Under a robot's base, a sheet lid closes the opening through which the first axis is serviced. The arm may stand in coolant, so the joint must hold IP67.

Measure from the base axis, x forward. The lid spans x = -134 to 62 and is 126 mm wide, with R6 corners. The opening spans x = -123 to 51 and is 106 mm wide. Eight M4 screws stand at x = -122, -66, -10 and 46, 57.5 mm to either side. Each passes through a loose Ø6 sleeve that holds the 2 mm lid 1.3 mm off the casting. The lid is fitted from below, often with the arm lying on its side. One per arm, 1,000 a year.

With screws 56 mm apart along the sides, 115 mm across the ends, and only 2 mm of sheet between them, a hard gasket would bow the lid. I take closed-cell nitrile foam, 2 mm thick, which closes to 1.3 mm with little force. It is die cut.

The outside follows the lid exactly, 196 × 126 mm. The window is 172 × 104 mm, so the foam overhangs the opening by 1 mm all round and still covers the whole land if it is laid slightly off.

That makes the long sides 11 mm wide with the screws on their middle line. No ears are drawn, as they would only hang over the opening. Each 4.5 mm hole keeps 3.25 mm of foam on both sides, but round the 6 mm sleeve that is 2.5 mm, and inward only 1.5 mm of it bears on the casting. This is the seal's narrowest place, and the first to look at when the base is tested under water. The holes are smaller than the 6 mm sleeves on purpose. They grip them, but the sleeves are loose in the lid, so plain foam would have nothing to hold it there, and with the arm on its side gasket and sleeves could drop off together. I therefore order the foam with one self-adhesive face. The sleeves are put into the lid first, and the foam is pressed over their ends and stuck to the sheet. Then lid, sleeves and gasket stay together as one unit when fitted from below. A worn gasket has to be peeled off, and the lid wiped clean for the next.

CAD program (build123d, mm):

```python
"""Base lid gasket."""

import math
from build123d import *

GASKET = 2  # closed-cell nitrile foam; one face is self-adhesive and sticks to the lid
CLEAR = {3: 3.4, 4: 4.5, 5: 5.5, 6: 6.6, 8: 9, 10: 11, 16: 17.5}
LID = (-134, 62, 63)
LID_OPENING = (-123, 51, 53)


def polar(r, degrees):
    return r * math.cos(math.radians(degrees)), r * math.sin(math.radians(degrees))


def blended(rounds):
    """Puts a circle in the place of each bare radius: the one that touches both its neighbours."""
    circles = []
    for before, this, after in zip(rounds[-1:] + rounds, rounds, rounds[1:] + rounds[:1]):
        if not isinstance(this, tuple):
            a, b, span = abs(this - before[2]), abs(this - after[2]), math.dist(before[:2], after[:2])
            swing = math.copysign(math.acos((a * a + span * span - b * b) / (2 * a * span)), this)
            angle = math.atan2(after[1] - before[1], after[0] - before[0]) + swing
            this = (before[0] + a * math.cos(angle), before[1] + a * math.sin(angle), this)
        circles.append(this)
    return circles


def tangents(circles):
    """The outward normals where the outline meets and leaves each circle."""
    normals = []
    for (x0, z0, r0), (x1, z1, r1) in zip(circles, circles[1:] + circles[:1]):
        angle = math.atan2(z1 - z0, x1 - x0) - math.acos(round((r0 - r1) / math.hypot(x1 - x0, z1 - z0), 11))
        normals.append(Vector(math.cos(angle), 0, math.sin(angle)))
    return list(zip(normals[-1:] + normals, normals))


def outline(rounds, y, inset=0.0):
    """The side outline round these circles at y, moved inward by inset. Corners keep a radius of 1.5."""
    moved, circles = [], blended(rounds)
    for given, (x, z, r), (a, b) in zip(rounds, circles, tangents(circles)):
        radius = max(r - inset, 1.5) if r > 0 else r - inset
        shift = (a + b) * ((radius - r + inset) / (1 + a.dot(b))) if radius != r - inset else Vector()
        moved.append((x - shift.X, z - shift.Z, radius) if isinstance(given, tuple) else radius)
    circles, arcs, edges = blended(moved), [], []
    for (x, z, r), (a, b) in zip(circles, tangents(circles)):
        middle = (a + b).normalized() * math.copysign(1, r * (a.X * b.Z - a.Z * b.X))
        arcs.append([Vector(x, y, z) + way * r for way in (a, middle, b)])
    for arc, after in zip(arcs, arcs[1:] + arcs[:1]):
        edges.append(Edge.make_three_point_arc(*arc))
        if (after[0] - arc[2]).length > 0.01:
            edges.append(Edge.make_line(arc[2], after[0]))
    return Wire(edges)


def flat_face(rounds, inset=0.0):
    """The same outline, lying in the plane of x and y."""
    return Face(outline(rounds, 0, inset)).transform_shape(Plane.XZ.forward_transform)


def pad(x0, x1, z0, z1, r):
    """A rectangle with round corners as a side outline."""
    return [(x1 - r, z1 - r, r), (x0 + r, z1 - r, r), (x0 + r, z0 + r, r), (x1 - r, z0 + r, r)]


LID_HOLES = [(x, y) for x in (-122, -66, -10, 46) for y in (-57.5, 57.5)]
LID_OUTLINE = pad(LID[0], LID[1], -LID[2], LID[2], 6)
outer = flat_face(LID_OUTLINE)
inner = flat_face(pad(LID_OPENING[0] + 1, LID_OPENING[1] - 1, 1 - LID_OPENING[2], LID_OPENING[2] - 1, 8))
holes = LID_HOLES
size = 4

with BuildPart() as sheet:
    with BuildSketch():
        add(inner)
        for x, y, *angle in holes:
            if angle:
                ear = CLEAR[size] / 2 + 3.1
                add(flat_face([(x, y, ear), (x + polar(7, *angle)[0], y + polar(7, *angle)[1], ear + 2)]), mode=Mode.SUBTRACT)
        opening = faces()
        add(outer, mode=Mode.REPLACE)
        add(opening, mode=Mode.SUBTRACT)
        with Locations([hole[:2] for hole in holes]):
            Circle(CLEAR[size] / 2, mode=Mode.SUBTRACT)
    extrude(amount=GASKET)

result = sheet.part
```
